Please design the forearm of a handling robot: the hollow link from the elbow's gear box to the wrist reducer. Positions run forward from the gear box's face.

- At 0: pilot bore 170, 18 deep; twelve M10 threads and two 10 mm dowels on a circle of 240.
- From −16 to −3: a 6912 bearing (60 × 85 × 13), held by the forearm.
- At 676: seat of the reducer, with body 186 reaching 35 back, flange 222, and sixteen M8 on 204.
- Through the middle turns a shaft of up to 64, and 60 near the reducer. The reducer's grease must not run back along it.
- On top, 95 above the axis: a valve plate on two pairs of M6, 36 apart, at 115 and 300.
- At 708, 119 below the axis: a 6 mm hole in the wrist. With the wrist at zero, a gauge pin goes through it into the forearm.

Bending at the gear box's face is about 3,000 N m standing and 4,500 in starts; the wrist twists it with up to 1,900 N m. Every kilogram loads the elbow drive. Dusty hall; 300 a year.

A long hollow link with different ends suits a sand casting round one core. I take A356: the plain tube weighs about 9 kg, where iron would weigh over 23.

The tube is 158 outside with a 13 mm wall. Its section modulus is 199 cm³, so 4,500 N m gives 23 MPa. Being round, it leaves a mould split along its axis without added draft.

The root flange is 270 across and 16 thick, and its back is faced so that the washers sit flat. A pilot 16 long enters the gear box and holds the 6912. The front opens into a bell of 248, in which the reducer's flange is sunk 14 mm.

Behind the reducer an 18 mm wall crosses the tube with an 80 mm seat for a lip seal on the 60 mm shaft, and two plugged ports serve the grease space. Cast pads, milled flat at 95, carry the valve plate. Both ends are turned; the dowel holes are reamed with the forearm bolted to its gear box.

The part in build123d (millimetres):

```python
"""Forearm. z runs forward from the elbow's axis, with the gear box's face at 355; x is up."""

import math
from collections import namedtuple
from functools import cache
from build123d import *

FOREARM_REACH = 1310
CAST_PLAY = 0.15  # comes off the large pilots in castings
FLOAT = 0.02  # goes onto the seat of each outer ring that slides, G6
STOCK = 4  # on the machined faces of castings
WRIST_GAUGE_PIN = 6
ROLL_GAUGE_R = 119
Reducer = namedtuple("Reducer", "flange body carrier nose top seat length case_pcd case_count case_screw input_d")
ROLL_REDUCER = Reducer(222, 186, 160, 6, 17, 35, 70, 204, 16, 8, 76)
FOREARM_FACE = 355
RETAINER_PCD = 98
ROLL_SEAL_D, ROLL_SEAL_WIDE, BULKHEAD = 80, 10, (942, 960)  # a wall with a lip seal keeps the wrist reducer's grease out of the tube
TUBE_D, TUBE_WALL, ROOT_D, ROOT_THICK, ROOT_PILOT, ROOT_PCD = 158, 13, 270, 16, 170, 240
ROOT_BACK_D, ROOT_BACK_STOCK = 214, 2  # the flange is faced under the washers
BELL_D, BELL_FROM, BELL_TO, COLLAR_D, COLLAR_FROM = 248, 995, 1045, 206, 965
PAD_TOP = 95
VALVE_PADS = (470, 655)
PAD_SCREWS = 36
SPARE_PAD_AT = 691
ROLL_FACE = -244
PIPE_PORT = 9.73
PORT_DRILL = 8.8
PORT_TAPPED = 11
PITCHES = {3: 0.5, 4: 0.7, 5: 0.8, 6: 1, 8: 1.25, PIPE_PORT: 0.907, 10: 1.5, 12: 1.75, 16: 2, 24: 3}
CLEAR = {3: 3.4, 4: 4.5, 5: 5.5, 6: 6.6, 8: 9, 10: 11, 12: 13.5, 16: 17.5, 24: 25}
BEARINGS = {"6001": (12, 28, 8), "6003": (17, 35, 10), "6803": (17, 26, 5), "6903": (17, 30, 7), "6808": (40, 52, 7), "6908": (40, 62, 12), "6910": (50, 72, 12), "6912": (60, 85, 13),
            "6818": (90, 115, 13), "61830": (150, 190, 20)}
TIGHT_BEARINGS = ("6912", "6818")  # N7 in warm aluminium, so they have C3 clearance
SEATS = {name: outside + (-FLOAT if name in TIGHT_BEARINGS else FLOAT) for name, (_, outside, _) in BEARINGS.items()}
X = Vector(1, 0, 0)
Z = Vector(0, 0, 1)
FLIP = Rot(180, 0, 0)
UP, DOWN = (Align.CENTER, Align.CENTER, Align.MIN), (Align.CENTER, Align.CENTER, Align.MAX)
Holes = namedtuple("Holes", "name places d depth kind head sink", defaults=("through", 0, 0))  # through, tap, tap through, tap port, ream, ream blind, ream through
Bore = namedtuple("Bore", "name place d depth cored lead", defaults=(0, 0))
Facing = namedtuple("Facing", "name place d cored stock spigot", defaults=(0, STOCK, 0))
Flat = namedtuple("Flat", "name place long wide stock", defaults=(STOCK,))
Pocket = namedtuple("Pocket", "name place long wide depth")  # round-ended
Groove = namedtuple("Groove", "name place d wide depth")  # in a face; d is its outside
BackFace = namedtuple("BackFace", "name place d depth wide")  # a disc cutter's bite behind a flange; x points away from the work


def frame(origin, z, x):
    return Location(Plane(origin, x_dir=x, z_dir=z))


def up(z):
    return Pos(0, 0, z)


def down(z):
    return Pos(0, 0, z) * FLIP


def polar(r, angle, centre=(0, 0)):
    return centre[0] + r * math.cos(math.radians(angle)), centre[1] + r * math.sin(math.radians(angle))


def spots(place, points):
    return [place * Pos(*p) for p in points]


def circle(place, pcd, count, start=0):
    return spots(place, [polar(pcd / 2, start + 360 * k / count) for k in range(count)])


def tap_drill_depth(holes):
    return holes.depth + 3 * PITCHES[holes.d]


def ports(places, deep, name="grease ports"):
    return Holes(name, places, PIPE_PORT, deep, "tap port")


def radial(place, r, angles):
    """Places on a cylinder about the z of a place, which look outward."""
    return [place * Rot(0, 0, a) * frame((r, 0, 0), X, Z) for a in angles]


def outline(points, plane=Plane.XY):
    """A polygon of (u, v) or (u, v, corner radius)."""
    with BuildSketch(mode=Mode.PRIVATE) as sketch:
        flat = [p[:2] for p in points]
        area = sum(a[0] * b[1] - a[1] * b[0] for a, b in zip(flat, flat[1:] + flat[:1]))
        Polygon(*(flat if area > 0 else flat[::-1]), align=None)
        for u, v, radius in (p for p in points if len(p) > 2 and p[2]):
            fillet(sketch.vertices().sort_by_distance((u, v, 0))[0], radius)
    return plane * sketch.sketch


def spin(points, place=Location(), mode=Mode.ADD):
    """Revolves an outline of (r, z) about the z of a place."""
    revolve(place * outline(points, Plane.XZ), Axis(place), mode=mode)


def barrel(d, start, end, places=(Location(),), mode=Mode.ADD):
    with Locations(*[p * up(min(start, end)) for p in places]):
        Cylinder(d / 2, abs(end - start), align=UP, mode=mode)


def machine(features):
    """Cuts the features into the piece that is being built."""
    for f in features:
        if isinstance(f, Facing):
            inner = f.spigot / 2
            spin([(inner, 0), (f.d / 2, 0), (f.d / 2, f.stock + 1), (inner, f.stock + 1)], f.place, Mode.SUBTRACT)
        elif isinstance(f, Flat):
            with Locations(f.place):
                Box(f.long, f.wide, f.stock + 1, align=UP, mode=Mode.SUBTRACT)
        elif isinstance(f, Bore):
            r = f.d / 2
            mouth = [(r, -f.lead), (r + f.lead, 0)] if f.lead else [(r, 0)]
            spin([(0, 0), (0, -f.depth), (r, -f.depth), *mouth], f.place, Mode.SUBTRACT)
        elif isinstance(f, Groove):
            r = f.d / 2
            spin([(r - f.wide, 0), (r - f.wide, -f.depth), (r, -f.depth), (r, 0)], f.place, Mode.SUBTRACT)
        elif isinstance(f, Pocket):
            with BuildSketch(mode=Mode.PRIVATE) as slot:
                SlotOverall(f.long, f.wide)
            extrude(f.place * slot.sketch, -f.depth, mode=Mode.SUBTRACT)
        elif isinstance(f, BackFace):
            barrel(f.d, -f.depth, -f.depth - f.wide, [f.place], Mode.SUBTRACT)
        elif f.kind == "tap port":
            barrel(f.d, 0, -PORT_TAPPED, f.places, Mode.SUBTRACT)
            barrel(PORT_DRILL, 0, -f.depth, f.places, Mode.SUBTRACT)
        else:
            barrel(f.d, 0, -f.depth, f.places, Mode.SUBTRACT)
            if f.kind == "tap":
                barrel(f.d - PITCHES[f.d], 0, -tap_drill_depth(f), f.places, Mode.SUBTRACT)
            if f.kind == "ream":
                barrel(f.d - 0.2, 0, -f.depth - 1, f.places, Mode.SUBTRACT)
            if f.kind == "ream blind":
                with Locations(*[p * up(-f.depth) for p in f.places]):
                    Cone(0, f.d / 2, 0.3 * f.d, align=DOWN, mode=Mode.SUBTRACT)
            if f.sink:
                barrel(f.head, 0, -f.sink, f.places, Mode.SUBTRACT)
            elif f.head:
                with Locations(*f.places):
                    Cone(0, f.head / 2, f.head / 2, align=DOWN, mode=Mode.SUBTRACT)


def case_bolts(reducer, place):
    return circle(place, reducer.case_pcd, reducer.case_count, 180 / reducer.case_count)


ROLL_BEARING_AT = FOREARM_FACE - 16
ROLL_SEAT = FOREARM_REACH + ROLL_FACE - ROLL_REDUCER.seat
ROLL_PILOT_DEEP = 37
PAD_PLACES = [frame((PAD_TOP, 0, z), X, Z) for z in VALVE_PADS]
SPARE_PAD = frame((PAD_TOP, 0, SPARE_PAD_AT), X, Z)
FOREARM_FEATURES = [
    Facing("pilot end", down(ROLL_BEARING_AT), ROOT_PILOT + 16, 76),
    Facing("root face", down(FOREARM_FACE), ROOT_D + 16, 0, FOREARM_FACE - ROLL_BEARING_AT, ROOT_PILOT - CAST_PLAY),
    Bore("roll shaft bearing seat", down(ROLL_BEARING_AT), SEATS["6912"], BEARINGS["6912"][2], 76, 1),
    Holes("retainer screws", circle(down(ROLL_BEARING_AT), RETAINER_PCD, 3, 75), 6, 12, "tap"),
    Holes("root screws", circle(down(FOREARM_FACE), ROOT_PCD, 12), CLEAR[10], ROOT_THICK),
    Holes("root dowels", circle(down(FOREARM_FACE), ROOT_PCD, 2, -15), 10, ROOT_THICK, "ream through"),
    Facing("flange back", up(FOREARM_FACE + ROOT_THICK), ROOT_D + 8, 0, ROOT_BACK_STOCK, ROOT_BACK_D),
    Facing("bell rim", up(BELL_TO), BELL_D + 20, 176),
    Bore("reducer recess", up(BELL_TO), ROLL_REDUCER.flange + 2, BELL_TO - ROLL_SEAT, 176),
    Bore("reducer pilot", up(ROLL_SEAT), ROLL_REDUCER.body, ROLL_PILOT_DEEP, 176, 1),
    Holes("case screws", case_bolts(ROLL_REDUCER, up(ROLL_SEAT)), 8, 20, "tap"),
    Bore("seal seat", up(BULKHEAD[1]), ROLL_SEAL_D, ROLL_SEAL_WIDE + 1, ROLL_SEAL_D - 2 * STOCK, 1),
    ports(radial(up(COLLAR_FROM + 13), COLLAR_D / 2, (-35, -145)), 30),  # both on the -y side, one high and one low
    Holes("gauge hole", [Pos(-ROLL_GAUGE_R, 0, BELL_TO)], WRIST_GAUGE_PIN, 12, "ream blind"),
    *[Flat("valve pad", at, 50, 76, 3) for at in (*PAD_PLACES, SPARE_PAD)],
    Holes("valve plate screws", [p for at in PAD_PLACES for p in spots(at, [(0, -PAD_SCREWS / 2), (0, PAD_SCREWS / 2)])], 6, 13, "tap"),
    Holes("spare pad screws", spots(SPARE_PAD, [(6, -PAD_SCREWS / 2), (6, PAD_SCREWS / 2)]), 6, 13, "tap"),
]


@cache
def forearm_body():
    r, rear, root = TUBE_D / 2, ROLL_BEARING_AT - STOCK, FOREARM_FACE + ROOT_THICK + ROOT_BACK_STOCK
    with BuildPart() as part:
        spin([(0, rear), (ROOT_PILOT / 2 + STOCK, rear), (ROOT_PILOT / 2 + STOCK, FOREARM_FACE - 5), (ROOT_D / 2, FOREARM_FACE - 3), (ROOT_D / 2, root, 3),
              (100, root, 6), (98, root + 18, 6), (r, root + 24, 14), (r, COLLAR_FROM - 8, 14), (COLLAR_D / 2, COLLAR_FROM, 8), (COLLAR_D / 2, BELL_FROM - 5, 4),
              (BELL_D / 2, BELL_FROM, 6), (BELL_D / 2, BELL_TO + 3), (0, BELL_TO + STOCK)])
        for z, long, top in (*[(z, 36, PAD_TOP + 3) for z in VALVE_PADS], (SPARE_PAD_AT, 44, PAD_TOP + 3), (COLLAR_FROM - 24, 56, PAD_TOP - 6)):
            with BuildSketch(Plane(frame((60, 0, z), X, Z))):
                RectangleRounded(long, 60 if top > PAD_TOP else 48, 8)
            extrude(amount=top - 60, taper=3)
        with BuildSketch(Plane(frame((-110, 0, BELL_FROM + 24), -X, Z))):  # lug for the gauge pin that sets the wrist's zero
            RectangleRounded(40, 26, 5)
        extrude(amount=22, taper=3)
    return part.part


@cache
def forearm_rooms():
    r, wall, hole, (rear, front) = TUBE_D / 2 - TUBE_WALL, FOREARM_FACE + 12, ROLL_SEAL_D / 2 - STOCK, BULKHEAD
    with BuildPart() as part:
        spin([(0, FOREARM_FACE - 70), (39, FOREARM_FACE - 70), (39, wall), (r, wall + 2, 10), (r, rear, 6), (hole, rear), (hole, front), (r, front, 6),
              (ROLL_REDUCER.body / 2 - STOCK, COLLAR_FROM + 14, 6), (ROLL_REDUCER.body / 2 - STOCK, BELL_TO + 70), (0, BELL_TO + 70)])
    return part.part


body = forearm_body()
rooms = forearm_rooms()
features = FOREARM_FEATURES

with BuildPart() as part:
    add(body)
    add(rooms, mode=Mode.SUBTRACT)
    machine(features)

result = part.part
```
